The rear landing-gear arch of a survey drone passes through a slot in the thin ASA belly. This part closes the slot from inside and ties the belly to the frame there.

Datum: the arch's axis at mid-width; x across, y aft, z up.
- Slot: 280 x 23 mm, with a middle bay of 172 x 46, centred on the datum.
- The belly's inside face lies at z -6.4 in the middle, slopes 5 degrees down aft and curves up slightly towards the slot's ends. Its surface file is supplied.
- The arch's clamps reach z 6.3, within x ±83 and y ±20.
- Four round aluminium frame spacers, 10 mm across, rise through the part at x ±72, y ±14, from z 6.3 to 20.
- Nuts and screws under the floor plate reach down to z 18.
- It keeps out spray and carries only the belly's own weight and handling.
- 40 a year.

The job is a shallow lid over an odd slot, fitted to a sloping, curved skin. At 40 a year I print it in ASA, the belly's own material, so one adhesive suits both and no tool is needed.

It is an open box, 288.4 x 54.4 mm outside, with 1.2 mm walls. Its cavity reaches at least 3 mm past the slot all round, so the rim lands on sound skin. The rim follows the belly's inside face with 0.1 mm left for glue. About 670 mm of rim, 1.2 wide, gives some 800 mm² of joint, enough for a light shell.

The roof's top is at z 11. That leaves 3.5 mm over the clamps and 7 under the nuts. Four 10.2 mm holes take the spacers, again with 0.1 mm of glue all round; this is the tie to the frame. The spacers are aluminium, so the adhesive must be a two-part epoxy or methacrylate that grips metal as well as ASA; a solvent cement would not hold them. I print it on a long side, so that the walls are loaded along their layers.

The model, in build123d:

```python
"""Belly well. Closes the slot over the rear arch, and ties the belly to the four frame spacers, called hard points here.
The origin is the aircraft's: the brief's datum lies at (0, 102, 300), and the axes point the same way."""

import math
from functools import cache
from build123d import *

BOND = 0.1
HULL_Z, HULL_TILT = 368.5, 5
HULL_HALF, HULL_FRONT, HULL_REAR = 238.5, 316, 347
DOME_HIGH, DOME_APEX, DOME_POWER = 133, -45, 1.43
BELLY_DEEP, BELLY_MIDDLE, BELLY_FLAT, BELLY_POWER = 67, 5, 0.4, 0.58
DOME_STEPS = (10, 13, 16.5, 20, 25, 31, 38, 46, 54, 62, 70, 79, 88)  # degrees round the meridian
BELLY_STEPS = (0, 0.7, 2.5, 6, 11, 17, 23, 29, 35, 41, 47, 53, 59, 65, 71, 77, 83, 89)
SKIN = 1.3
DRAFT = 1.5
SLOT_LONG = 280
BAY_WIDE = 46
SLOT_R = 4
WELL_TOP, WELL_WALL, WELL_LAP = 311, 1.2, 3
ARCH_Y = 102
ARCH_Z = 300
ARCH_THICK = 7
CLAMP_X = 72
CLAMP_SCREWS = 14
LINER_SQUEEZED = 0.8
HARD_POINT_D = 10
CAP_Z = ARCH_Z + ARCH_THICK / 2 + LINER_SQUEEZED
HULL = Pos(0, 0, HULL_Z) * Rot(-HULL_TILT, 0, 0)
CUT = Mode.SUBTRACT


def polar(d, count, start=0):
    """Points evenly spaced on a circle of diameter d."""
    return [(d / 2 * math.cos(a), d / 2 * math.sin(a)) for a in (math.radians(start + 360 * k / count) for k in range(count))]


def corners(size, at=(0, 0)):
    return [(at[0] + sx * size[0] / 2, at[1] + sy * size[1] / 2) for sx in (-1, 1) for sy in (-1, 1)]


def rods(d, z0, z1, spots=((0, 0),), mode=Mode.ADD, plane=Plane.XY):
    """Round bosses along a plane's normal."""
    add([Solid.make_cylinder(d / 2, z1 - z0, Plane(plane.from_local_coords((x, y, z0)), plane.x_dir, plane.z_dir)) for x, y in spots], mode=mode)


def holes(d, z0, z1, spots=((0, 0),), plane=Plane.XY):
    rods(d, z0, z1, spots, CUT, plane)


INNER_POINTS = corners((2 * CLAMP_X, 2 * (ARCH_Y - CLAMP_SCREWS)))
OUTER_POINTS = corners((2 * CLAMP_X, 2 * (ARCH_Y + CLAMP_SCREWS)))


def oval(z, half, front, rear):
    """A level section of the shell."""
    points = [Vector(x * half, (front + rear) / 2 + y * (rear - front) / 2, z) for x, y in polar(2, 24, 90)]
    return Wire([Edge.make_spline(points, periodic=True, parameters=list(range(25)))])


def meridian(step, upper):
    """Height, half width, front and rear of the outer skin, step degrees round from level."""
    s, c = math.sin(math.radians(step)), math.cos(math.radians(step))
    if upper:
        first = math.radians(DOME_STEPS[0])
        low = math.sin(first) ** DOME_POWER
        z, k, middle = DOME_HIGH * (s ** DOME_POWER - low) / (1 - low), c / math.cos(first), DOME_APEX
    else:
        z, middle = -BELLY_DEEP * s ** BELLY_POWER, BELLY_MIDDLE
        k = BELLY_FLAT + (1 - BELLY_FLAT) * c + math.tan(math.radians(DRAFT)) * z * c / HULL_HALF
    return z, HULL_HALF * k, middle - (HULL_FRONT + middle) * k, middle + (HULL_REAR - middle) * k


def row(step, upper, inset=0):
    """The same, inset square to the skin."""
    here, beyond = meridian(step, upper), meridian(step + 0.01, upper)
    slopes = [abs((b - a) / (beyond[0] - here[0])) for a, b in zip(here[1:], beyond[1:])]
    sink = inset * slopes[0] / math.hypot(1, slopes[0]) if step else 0
    reaches = [r - way * (inset * math.hypot(1, m) - sink * m) for r, m, way in zip(here[1:], slopes, (1, -1, 1))]
    return (here[0] - (sink if upper else -sink), *reaches)


def lofted(rows):
    return Solid.make_loft([oval(*r) for r in rows])


@cache
def bowl(inset=0):
    return lofted([row(s, False, inset) for s in BELLY_STEPS])


with BuildPart() as part:
    for lap, top, mode in ((WELL_LAP + WELL_WALL, WELL_TOP, Mode.ADD), (WELL_LAP, WELL_TOP - WELL_WALL, CUT)):
        with BuildSketch(Plane.XY.offset(top)):
            with Locations((0, ARCH_Y)):
                RectangleRounded(SLOT_LONG + 2 * lap, BAY_WIDE + 2 * lap, SLOT_R + lap)
        extrude(amount=-BELLY_DEEP, mode=mode)
    add(HULL * bowl(SKIN + BOND), mode=Mode.INTERSECT)
    holes(HARD_POINT_D + 2 * BOND, CAP_Z, WELL_TOP, [p for p in INNER_POINTS + OUTER_POINTS if p[1] > 0])

result = part.part
```
